At the left end of a press brake's ram, this plate clamps the punches by their tangs. Sizes in mm: x outward from the plate's inner end, z up from the ram's underside.
- Room: a recess in the ram's front, 120.3 high, which ends with the ram at x 272. It is 60 deep up to z 40, and 40.15 above. The next clamp plate ends 6 before x 0.
- The tangs, 20 thick, stand against the recess's back from z 0 to 40. Above them the ram's wall lies 0.15 further back than their front face.
- A piston with an M16 stud pulls toward the ram with 41 kN at x 136, z 80. Released, it lets the plate open by 0.8.
- Three safety keys, each 80 × 35 × 15 with a nose 50 × 6 along its lower edge, are carried at x 47, 139 and 229, z 47.5, each by an M5 screw through its middle. The noses reach through into the tangs' groove, z 28 to 36, so that a released punch can't fall.
- Punches change several times a day.
- 20 a year.

The piston can't pull at the height of the tangs, because they are in its way. So the plate works as a lever. Its top 15 mm form a heel that stands 0.15 proud and meets the ram's wall just as the plate meets the tang. With the piston between them, the tang gets about 41 kN × 32 / 92 = 14 kN.

The plate is 40 thick and 120 high, which leaves 0.3 mm above it to rock.

A groove 8 deep across the front seats the keys, and three slots let their noses through. The slots are 61.5 long for noses of 50, so their rounded ends stay clear of the noses' square corners. They leave a section 87 wide and 32 thick: 14 kN × 20 / (87 × 32² / 6) = 19 N/mm².

Bending along x is harder on the plate, because one piston in the middle serves its whole length. If the load spreads evenly, the section through the M16 hole and the middle slot gets 41 kN × 272 / 8 = 1.4 kNm. Its modulus is about 22 000 mm³, so that makes 63 N/mm², about a fifth of C45's yield point.

C45 flat bar is sawn and milled. It is strong enough for the M16 thread, whose hole is 26 deep and stays blind. The lower front edge has a bevel of 16.

The model, in build123d:

```python
"""Left clamp plate. Outward is -x here; z = 0 is the ram's underside, and y = 0 its middle plane, 50 behind its front."""

from functools import cache
from build123d import *

UP = (0, 0, 1)
FRONT = (0, -1, 0)
BACK = (0, 1, 0)
CUT = Mode.SUBTRACT


def span(size, middle=0):
    """The two ends of a size about its middle."""
    return middle - size / 2, middle + size / 2


def row(count, pitch, middle=0):
    """Evenly spaced places about a middle."""
    return [middle + pitch * (k - (count - 1) / 2) for k in range(count)]


LENGTH = 4050
PUNCH_TANG = 20
RAM_T = 100
RAM_SEAT = 1175
RAM_FOOT = 1295
RAM_FACE, RAM_BACK = span(RAM_T)
CLAMP_RELIEF = 0.15
CLAMP_L, CLAMP_GAP, CLAMP_Z, CLAMP_HEEL, CLAMP_BEVELS = 500, 6, 1255, 15, (16, 3)
CLAMP_XS = row(7, CLAMP_L)
END_CLAMP_IN = CLAMP_XS[-1] + (CLAMP_L + CLAMP_GAP) / 2
KEY_H = 35
KEY_Z = 1222.5
KEY_SUNK = 8
KEY_NOSE_L = 50
KEY_SLOT_H = 10.5
END_KEY_XS = (1800, 1892, 1982)
END_PISTON_X = (END_CLAMP_IN + LENGTH / 2) / 2


def at(point, way=UP):
    """A place whose z axis points along way."""
    return Location(Plane(origin=point, z_dir=way))


def block(xs, ys, zs, mode=Mode.ADD):
    """A box between two x, two y and two z."""
    with Locations((min(xs), min(ys), min(zs))):
        Box(*(abs(b - a) for a, b in (xs, ys, zs)), align=Align.MIN, mode=mode)


def outline(corners):
    """A polygon of corners (u, v) or (u, v, radius)."""
    area = sum(a[0] * b[1] - b[0] * a[1] for a, b in zip(corners, [*corners[1:], corners[0]]))
    with BuildSketch() as shape:
        Polygon(*[c[:2] for c in corners[::1 if area > 0 else -1]], align=None)
        for u, v, radius in (c for c in corners if len(c) == 3 and c[2]):
            fillet(shape.vertices().sort_by_distance((u, v, 0))[0], radius)
    return shape.sketch


def prism(axis, corners, ends, mode=Mode.ADD):
    """An outline extruded along X (corners in y, z), Y (x, z) or Z (x, y)."""
    plane = {"X": Plane.YZ.offset(min(ends)), "Y": Plane.XZ.offset(-max(ends)), "Z": Plane.XY.offset(min(ends))}[axis]
    extrude(plane * outline(corners), abs(ends[1] - ends[0]), dir=plane.z_dir, mode=mode)


def boss(points, way, diameter, length, mode=Mode.ADD):
    """Cylinders that start at the points and run along way."""
    with Locations(*[at(point, way) for point in points]):
        Cylinder(diameter / 2, length, align=(Align.CENTER, Align.CENTER, Align.MIN), mode=mode)


def drill(points, way, diameter, depth):
    """Holes; tapped ones are drawn at their major diameter."""
    boss(points, way, diameter, depth, CUT)


def oblong(us, vs, radius=0):
    """The corners of a rectangle."""
    return [(us[0], vs[0], radius), (us[1], vs[0], radius), (us[1], vs[1], radius), (us[0], vs[1], radius)]


def clamp_plate(ends, piston, keys):
    """Hangs on one piston, rocks on its heel and presses the tang against the ram."""
    inner, top, key_z = -PUNCH_TANG / 2, RAM_FOOT - RAM_SEAT, KEY_Z - RAM_SEAT
    nose = key_z - KEY_H / 2
    with BuildPart() as plate:
        lower, upper = CLAMP_BEVELS
        prism("X", [(inner, 0), (inner, top - CLAMP_HEEL), (inner + CLAMP_RELIEF, top - CLAMP_HEEL), (inner + CLAMP_RELIEF, top), (RAM_FACE + upper, top),
                    (RAM_FACE, top - upper), (RAM_FACE, lower), (RAM_FACE + lower, 0)], ends)
        block(ends, (RAM_FACE, RAM_FACE + KEY_SUNK), span(KEY_H + 0.2, key_z), CUT)
        for x in keys:
            prism("Y", oblong(span(KEY_NOSE_L + KEY_SLOT_H + 1, x), (nose - 0.1, nose - 0.1 + KEY_SLOT_H), 5.2), (RAM_FACE, inner), CUT)
        drill([(x, RAM_FACE + KEY_SUNK, key_z) for x in keys], BACK, 5, 12)
        drill([(piston, inner, CLAMP_Z - RAM_SEAT)], FRONT, 16, 26)
    return plate.part


@cache
def make_right_clamp_plate():
    return clamp_plate((0, LENGTH / 2 - END_CLAMP_IN), END_PISTON_X - END_CLAMP_IN, [x - END_CLAMP_IN for x in END_KEY_XS])


piece = make_right_clamp_plate()

with BuildPart() as twin:
    add(piece)
    mirror(about=Plane.YZ, mode=Mode.REPLACE)

result = twin.part
```
